Under each motor of a small quadcopter hangs a speed controller, and this part holds it. Datum: the rotor axis crosses the arm axis; y points outward along the arm, z up.

- Head: 34 mm wide. An upright face at y = −26 has a slot 14.3 mm wide and 1.9 mm high, centred at z = −11.8 and 3.3 mm deep. A post at y = 12 ends at z = −11 with an M3 insert. The motor seat's underside is at z = 1.
- Controller: 24 × 10 mm in section, y −23 to 5, with its sleeve running on to y = 14 and its capacitor, 8 mm thick, to y = 18; 19 g, top at z = −14. Two cable ties, 2.5 × 1 mm, hold it at y = −16 and 5.
- Its leads turn back at the outer end and run inward above it, under the motor's screws, which reach z = −2.5.
- The propeller's wash must reach the controller.
- One screw should free it.

One screw has to do the fastening, so the inner end hooks in: a tongue 14 mm wide and 1.6 mm thick goes 3 mm into the head's slot, and a nose at the other end takes an M3 × 8 button-head screw.

The screw goes in from the outer end. Under the post, the controller's sleeve and capacitor would cover it, and both ties would have to be cut before a key reached it. So the nose runs on to y = 19 and turns up there in a tab 9 mm wide and 3 mm thick, up to z = −2, with a 3.4 mm hole at z = −6. I ask the head's designer to square the post's outer half, 8 mm wide with a flat face at y = 16, and to move the insert from the post's end into that face, at z = −6 in a hole 6.5 mm deep. The key passes between the leads, which leave 10 mm free there. With the screw out, the tray slides 3 mm outward and drops, with the controller still tied to it.

The shelf stops 0.3 mm short of the head's upright face, so the screw draws the tab flat against the post and doesn't bend it.

Between tongue and nose lies a 3 mm shelf, z = −14 to −11. The controller is tied beneath it, with its sides and underside open to the wash that flows past; the shelf shades its top. Above the shelf the leads have 8.5 mm below the motor's screws. Cheeks 2 mm thick close the sides up to 0.3 mm below the motor seat and stiffen the shelf. Slots 3.2 mm wide, cut through the cheeks at shelf level, let the ties pass and keep them in place.

The load is 19 g, so stress doesn't matter. I print it solid in ASA, standing on its shelf.

The model, in CadQuery:

```python
"""Controller tray. Cheeks and shelf under the motor seat; the speed controller is tied beneath it.
y is 145 more here than in the brief: the rotor axis stands at ROTOR_Y."""

import cadquery as cq

ROTOR_Y = 145
M3_CLEAR = 3.4
PRINT_PLAY = 0.3
HEAD_W = 34
HEAD_STEP = 119
SEAT_LOW = 1
POST_D, POST_Y = 8, 157
TAB_W, TAB_T, TAB_TOP, TAB_HOLE_Z = 9, 3, -2, -6  # takes the screw from the outer end, clear of the controller
SHELF_TOP, SHELF_LOW, CHEEK_T = -11, -14, 2
KEY_W, KEY_T, KEY_L = 14, 1.6, 3  # the tray's tongue
TIE_YS, TIE_W, TIE_T = (129, 150), 2.5, 1
UP = (True, True, False)

cheek_front, shelf_front, top = ROTOR_Y + 1, TIE_YS[1] + 4, SEAT_LOW - PRINT_PLAY
shelf_rear, tab_rear = HEAD_STEP + PRINT_PLAY, POST_Y + POST_D / 2  # the tab meets the post before the shelf meets the head

tray = (
    cq.Workplane("YZ")
    .polyline([(shelf_rear, SHELF_LOW), (shelf_front, SHELF_LOW), (shelf_front, SHELF_TOP + 3),
               (cheek_front + 3, SHELF_TOP + 5), (cheek_front, top), (shelf_rear, top)])
    .close()
    .extrude(HEAD_W / 2, both=True)
)
tray = tray.cut(
    cq.Workplane("XY", origin=(0, ROTOR_Y, SHELF_TOP))
    .box(HEAD_W - 2 * CHEEK_T, ROTOR_Y, HEAD_W, centered=UP)
)

# the nose runs on under the post and turns up in the tab
nose = (
    cq.Workplane("YZ")
    .polyline([(shelf_front, SHELF_LOW), (tab_rear + TAB_T, SHELF_LOW), (tab_rear + TAB_T, TAB_TOP),
               (tab_rear, TAB_TOP), (tab_rear, SHELF_TOP), (shelf_front, SHELF_TOP)])
    .close()
    .extrude(TAB_W / 2, both=True)
)
key = (
    cq.Workplane("XY", origin=(0, HEAD_STEP, SHELF_TOP - KEY_T))
    .box(KEY_W, 2 * KEY_L, KEY_T, centered=UP)
)
tray = tray.union(nose).union(key)

ties = (
    cq.Workplane("XY", origin=(0, 0, SHELF_TOP))
    .pushPoints([(0, y) for y in TIE_YS])
    .box(HEAD_W, TIE_W + 0.7, TIE_T + 0.6, centered=UP)
)
tab_hole = (
    cq.Workplane("XZ", origin=(0, tab_rear, TAB_HOLE_Z))
    .circle(M3_CLEAR / 2)
    .extrude(3 * TAB_T / 2, both=True)
)

result = tray.cut(ties).cut(tab_hole)
```
